This bracket carries a drone's tilting camera head, which looks forward and turns from 20° up to 90° down. From the centre of the tilt axis, with x along it, y to the rear and z up, the head is 33 mm wide and sweeps a 19 mm radius. A servo with a 20 mm round body sits from x = 17.5 to 29; its flange lies outside that, with a 2.2 mm tapping screw at y = 16, and its leads go up at x = 24 and can't be unplugged. On the other side the head's pin turns in a bush 5.5 mm across and 8 long, from x = -17.5. Above, four soft mounts with M3 threads end at z = 61.5, at x = ±14, y = -8 and 18. The head weighs some 30 g; 50 brackets a year.

The load is tiny, so the shape follows the room the head needs and how things go in. A fork reaches round the head from behind and leaves the view in front free. It clears a 21 mm radius, 2 mm more than the head sweeps, and its arms are 12 mm high.

A 24 mm boss on each arm holds the bearings: a 20.3 mm bore for the servo, and 5.7 mm for the bush, which is glued in. A 16 mm slot opens the servo's boss upward and to its outer face, so the servo slides in with its leads attached.

An 18 mm stem and a spine lead up to a 38 x 36 mm plate, 3 mm thick, with four 3.4 mm holes for the soft mounts.

Fork, bosses and stem lie in different planes. Nylon powder printing makes them as one light piece without supports.

The model, in FreeCAD:

```python
"""Camera yoke."""

import FreeCAD as App
import Part
from FreeCAD import Vector

PRINT_GLUE = 0.2  # bond line in a printed socket, on the diameter
CLEAR = {2.2: 2.6, 2.9: 3.4, 3: 3.4, 4: 4.5, 5: 5.5, 6: 6.6}
PILOT = {2.2: 1.7, 2.9: 2.3}
PLATE_T, HUB_GAP = 3, 47
HUB_OUT = HUB_GAP / 2 + PLATE_T
ISOLATOR_H = 12
EAR_T = 3
VIDEO_RISER = (24, -147)
CAMERA_AT = (0, -150, -100)
BOSS_D, BOSS_FROM, BOSS_TO, STEM_D, YOKE_CLEAR = 24, 17.5, 29, 18, 21
CAMERA_ISOLATORS = [(x, y) for x in (-14, 14) for y in (-8, 18)]
CAMERA_PAD_Z = -HUB_OUT - ISOLATOR_H - CAMERA_AT[2]
SERVO_D = 20
SERVO_EAR_Y = 16
TILT_BUSH_D = 5.5
X = Vector(1, 0, 0)


def rounded_box(length, width, height, radius, x, y, z):
    """A box with rounded upright edges, its base centred on (x, y, z)."""
    box = Part.makeBox(length, width, height, Vector(x - length / 2, y - width / 2, z))
    upright = [e for e in box.Edges if abs(e.CenterOfMass.z - z - height / 2) < 1e-4]
    return box.makeFillet(radius, upright)


pad_y = sum(y for _, y in CAMERA_ISOLATORS) / len(CAMERA_ISOLATORS)
back = YOKE_CLEAR + 6

pad = rounded_box(38, 36, EAR_T, 5, 0, pad_y, CAMERA_PAD_Z - EAR_T)
stem = Part.makeCylinder(STEM_D / 2, CAMERA_PAD_Z - YOKE_CLEAR - 1, Vector(0, pad_y, YOKE_CLEAR))

points = [(pad_y, YOKE_CLEAR + 12), (pad_y, 0), (back, 0), (back, YOKE_CLEAR - 2), (pad_y + 8, YOKE_CLEAR + 12)]
outline = Part.makePolygon([Vector(-6, y, z) for y, z in points + points[:1]])
spine = Part.Face(outline).extrude(X * 12)
spine = spine.cut(Part.makeCylinder(YOKE_CLEAR + 0.5, 14, Vector(-7, 0, 0), X))

fork = Part.makeBox(2 * BOSS_TO, back, 12, Vector(-BOSS_TO, 0, -6))
corners = [e for e in fork.Edges if abs(e.CenterOfMass.y - back) < 1e-4 and abs(e.CenterOfMass.z) < 1e-4]
fork = fork.makeFillet(7, corners)
fork = fork.cut(Part.makeBox(2 * BOSS_FROM, YOKE_CLEAR + 1, 14, Vector(-BOSS_FROM, -1, -7)))

bosses = [Part.makeCylinder(BOSS_D / 2, BOSS_TO - BOSS_FROM, Vector(x, 0, 0), X) for x in (BOSS_FROM, -BOSS_TO)]
yoke = pad.multiFuse([stem, spine, fork] + bosses).removeSplitter()

cuts = [
    Part.makeCylinder(SERVO_D / 2 + 0.15, BOSS_TO, Vector(0, 0, 0), X),
    Part.makeCylinder((TILT_BUSH_D + PRINT_GLUE) / 2, BOSS_TO, Vector(-BOSS_TO, 0, 0), X),
    Part.makeCylinder(PILOT[2.2] / 2, 9.5, Vector(BOSS_TO - 9.5, SERVO_EAR_Y, 0), X),
    # open to the bore's mouth, so the servo slides in with its leads
    rounded_box(2 * (BOSS_TO - VIDEO_RISER[0] + 2.5), 16, BOSS_D, 2.5, BOSS_TO, 0, 0),
]
for x, y in CAMERA_ISOLATORS:
    cuts.append(Part.makeCylinder(CLEAR[3] / 2, EAR_T, Vector(x, y, CAMERA_PAD_Z - EAR_T)))
for tool in cuts:
    yoke = yoke.cut(tool)

result = yoke.removeSplitter()
Part.show(result)
```
